A toy quadcopter has a coloured star on its white polypropylene top, one point along each arm. Please design the point; four go on each toy, 200,000 a year.

It lies in a pocket in the shell. Take the middle of the pocket's inboard edge, on its floor, as datum. The pocket is a triangle 18 mm wide at that edge, closing to a rounded tip 50.7 mm outboard, with 0.1 mm of clearance to be kept all round. Its floor falls outboard by 5.2°. Two round holes of 1.8 mm go through bosses under the floor, 9.6 and 32.6 mm outboard on the centreline, and end 2.4 mm below the floor. There is free space beneath them while the shell is still open.

It carries no load but must not rattle or come off in a child's hand. It should catch the light and weigh little.

Polystyrene moulds with a crisp, glossy surface, which is what a badge needs. It also melts cleanly, so I fix the point with two 1.6 mm pegs whose ends are melted over inside the shell into heads 2.8 mm across. These cannot pass the 1.8 mm holes, and there are no screws or glue to see.

Three flat facets meet at a peak 5.5 mm from the inboard edge, about 3.6 mm above the floor, so each side reflects differently. At the rim the point stands 0.9 mm above the pocket's floor.

Left solid, the thick end would sink as it cooled and would add weight. I hollow it from below and leave about 0.84 mm under the facets, with the pegs running up through the hollow to the skin. The plan's corners are rounded by 0.4 mm. The mould parts on the sloping base, and the gate sits on the inner edge, where the pocket hides it.

The part in CadQuery (millimetres):

```python
"""Star point. The origin is on the toy's upright centre line, with x outboard and z up; the middle of the pocket's inboard edge, on its floor, lies at x = 29.4, z = 14.1."""

import cadquery as cq

star_x0, star_x1, star_half = 29.5, 81, 9
star_z0, star_z1, star_rim = 15, 10.3, 0.9
star_peak_x, star_peak_z = 35, 17.2
star_pegs, star_peg_d, star_peg_l, star_head_d, star_head_h = (39, 62), 1.6, 2.4, 2.8, 0.8


def pin(d, z0, z1, x=0, y=0):
    """A post or hole that is d across, from its root at z0 to z1."""
    return cq.Workplane("XY", origin=(x, y, z0)).circle(d / 2).extrude(z1 - z0)


star_slope = (star_z1 - star_z0) / (star_x1 - star_x0)
star_floor = cq.Plane((star_x0, 0, star_z0 - star_rim), xDir=(1, 0, star_slope), normal=(-star_slope, 0, 1))
star_floor_z = lambda x: star_z0 - star_rim + star_slope * (x - star_x0)


def star_prism():
    """The outline of a star point, standing on the sloping floor of its pocket."""
    prism = (
        cq.Workplane("XY")
        .polyline([(star_x0, -star_half), (star_x1 + 1, 0), (star_x0, star_half)])
        .close()
        .extrude(25)
        .edges("|Z")
        .fillet(0.4)
    )
    return prism.cut(cq.Workplane(star_floor).rect(200, 200).extrude(-50))


def star_facets(sink):
    peak, tip = cq.Vector(star_peak_x, 0, star_peak_z - sink), cq.Vector(star_x1, 0, star_z1 - sink)
    left, right = (cq.Vector(star_x0, s * star_half, star_z0 - sink) for s in (1, -1))
    return [
        cq.Plane(peak, normal=(a - peak).cross(b - peak))
        for a, b in ((tip, left), (left, right), (right, tip))
    ]


staked = True

hollow = (
    cq.Workplane("XY")
    .polyline([(star_x0 + 1.2, -star_half + 1.4), (star_x1 - 7, 0), (star_x0 + 1.2, star_half - 1.4)])
    .close()
    .extrude(20)
)
for facet in star_facets(0.9):
    hollow = hollow.cut(cq.Workplane(facet).rect(200, 200).extrude(50))
for x in star_pegs:
    hollow = hollow.cut(pin(star_peg_d, 20, 0, x))

point = star_prism()
for facet in star_facets(0):
    point = point.cut(cq.Workplane(facet).rect(200, 200).extrude(50))
point = point.cut(hollow)
for x in star_pegs:
    point = point.union(pin(star_peg_d, star_floor_z(x) + 0.5, star_floor_z(x) - star_peg_l, x))
for x in star_pegs:  # the pegs' ends are melted over inside the shell
    z, d = star_floor_z(x) - star_peg_l, star_head_d if staked else star_peg_d
    point = point.union(pin(d, z, z - star_head_h * (star_head_d / d) ** 2, x))

result = point
```
